The rear wall of a hand-carried bench cabinet holds its connections and lets out 60 m³/h of cooling air. It slides down into grooves 2.8 mm wide, whose floors lie at x ±165, z 13 and z 309. Places are x, z in mm: x from the cabinet's middle, to the right as seen from the front, and z from the bench. A 120 mm fan with a 42 mm hub sits inside at 79, 85, with M4 screws on a 105 square. At 122, 195 comes a C14 inlet, body 27.1 x 31.6, with M3 screws 40 apart. M16 sockets sit at -120, 255 and -85, 255, an M16 air union at 29.5, 250, and an M25 conduit gland at -90, 110. M4 screws hold an air filter at 51 and 79, 278, and a current sensor at -108, 90 and 146. M5 bolts for the earth bar lie at -74 and 28, 190. M4 studs welded to the inner face take the panel's own earth lead at -100, 190 and a stay at 19, 285. Fingers must not reach the fan (IP20). 500 a year, indoors.

A flat plate with many openings and no bends is quickest by laser, and needs no tool at 500 a year. In 5052 aluminium, 2.5 mm thick, it weighs at most 329 x 295 x 2.5 mm x 2.7 g/cm³ = 0.66 kg; steel would add over 1 kg to something carried by hand. Powder coating is masked off where the studs and the earth bar sit, which leaves the earth contacts bare.

The plate is 329.2 x 295.2 mm, which leaves 0.8 mm of play in each direction between the groove floors, so it slides down freely and needs no screws at its edges.

The fan's guard is cut in the panel itself, which saves a separate grille. Six rings of slots, 4 mm wide, stop fingers, and six 5 mm spokes carry the 3 mm ribs between them. The middle stays solid, as only the hub lies behind it. About 5,100 mm² remain open, so the air leaves at 0.0167 / 0.0051 = 3.3 m/s. The other round holes have 0.4 to 0.5 mm of clearance on their threads.

The model, in CadQuery:

```python
"""Rear panel, drawn as seen from behind: x runs against the brief's x, and y upwards, both from the panel's middle. The outer face lies on z = 0."""

import cadquery as cq

WIDTH = 350
HEIGHT = 304
FOOT_H = 9
MID_Z = FOOT_H + HEIGHT / 2
FRAME = 15
GROOVE_D = 5
EDGE_PLAY = 0.8
END_T = 2.5
CROSS_LIP = 9
FAN_AT, FAN_PITCH, GUARD_RADII, GUARD_SLOT, GUARD_SPOKE = (79, 85), 105, range(19, 56, 7), 4, 5
INLET_AT, INLET_CUT, INLET_PITCH = (122, 195), (27.5, 32), 40  # IEC 60320 C14 with fuse
SOCKETS_AT, SOCKET_HOLE = ((-120, 255), (-85, 255)), 16.4
EARTH_AT = (-23, 190)
EARTH_BOLT_PITCH = 102
GLAND_AT = (-90, 110)
GLAND_THREAD = 25
RING_AT = (-108, 118)
RING_PITCH = 56
FILTER_AT = (65, 250)
FILTER_PITCH = 28
FILTER_EAR = 28
AIR_HOLE_AT = (29.5, 250)
CLEAR = {3: 3.4, 4: 4.5, 5: 5.5}
SIDES = (-1, 1)


def pair(pitch, at=(0, 0)):
    return [(at[0] + s * pitch / 2, at[1]) for s in SIDES]


def four(pitches, at=(0, 0)):
    return [(at[0] + s * pitches[0] / 2, at[1] + t * pitches[1] / 2) for s in SIDES for t in SIDES]


FILTER_SCREWS = pair(FILTER_PITCH, (FILTER_AT[0], FILTER_AT[1] + FILTER_EAR))
RING_SCREWS = [(x, z) for z, x in pair(RING_PITCH, RING_AT[::-1])]
END_PANEL = (WIDTH - 2 * (FRAME - GROOVE_D) - EDGE_PLAY, HEIGHT - 2 * (CROSS_LIP - GROOVE_D) - EDGE_PLAY)
PANEL_Z = MID_Z - EDGE_PLAY / 2  # upright panels stand on the floors of their grooves


def on_rear(*places):
    return [(-x, z - PANEL_Z) for x, z in places]


spoke = cq.Workplane("XY").rect(2 * FAN_PITCH, GUARD_SPOKE).extrude(-END_T)
spokes = spoke
for angle in (60, 120):
    spokes = spokes.union(spoke.rotate((0, 0, 0), (0, 0, 1), angle))

panel = cq.Workplane("XY").rect(*END_PANEL).extrude(-END_T).edges("|Z").fillet(1)

fan_x, fan_y = on_rear(FAN_AT)[0]
for radius in GUARD_RADII:
    slots = cq.Workplane("XY").circle(radius + GUARD_SLOT).circle(radius).extrude(-END_T).cut(spokes)
    panel = panel.cut(slots.translate((fan_x, fan_y, 0)))

inlet = cq.Workplane("XY").pushPoints(on_rear(INLET_AT)).rect(*INLET_CUT).extrude(-END_T).edges("|Z").fillet(2)
panel = panel.cut(inlet)

for places, d in (
    (four((FAN_PITCH, FAN_PITCH), FAN_AT) + FILTER_SCREWS + RING_SCREWS, CLEAR[4]),
    (pair(INLET_PITCH, INLET_AT), CLEAR[3]),
    ([*SOCKETS_AT, AIR_HOLE_AT], SOCKET_HOLE),
    (pair(EARTH_BOLT_PITCH, EARTH_AT), CLEAR[5]),
    ([GLAND_AT], GLAND_THREAD + 0.4),
):
    holes = cq.Workplane("XY").pushPoints(on_rear(*places)).circle(d / 2).extrude(-END_T)
    panel = panel.cut(holes)

result = panel
```
